- Keeps the inner rings of two ball bearings apart in a track wheel's hub.
- Bearings: 20 × 47 × 14 mm. The flat face of their inner rings starts at 22 mm diameter, outside a 1 mm corner at the bore, and reaches out to 28.6 mm.
- The outer rings rest on a ridge in the hub, 8 mm wide and 41 mm in bore.
- A fixed axle of 19.98 mm runs through everything.
- An M12 bolt clamps the inner rings together with up to 35 kN, through this part.
- It stands still while the hub turns round it, between sealed bearings.
- 350 a year.

The clamp force must pass from ring to ring without loading the balls sideways. So the spacer is as long as the hub's ridge is wide: 8 mm, with square faces.

The bore is 20.2 mm and slides over the axle. The outside is 27 mm, inside the 28.6 mm of the rings' faces, so it can't touch the seals, and it is 7 mm clear of the turning ridge.

With 0.3 mm chamfers the end faces reach out to 26.4 mm, and the rings' flat faces start at 22 mm, so they meet on 167 mm². At 35 kN that is 209 MPa, which C45 steel bears. It is turned from bar and zinc plated.

CAD program (CadQuery, mm):

```python
"""Bearing spacer."""

import cadquery as cq

BEARING_GAP = 8

bore, d, edge = 20.2, 27, 0.3

result = (
    cq.Workplane("XY")
    .circle(d / 2)
    .circle(bore / 2)
    .extrude(BEARING_GAP)
    .edges("%CIRCLE")
    .chamfer(edge)
)
```
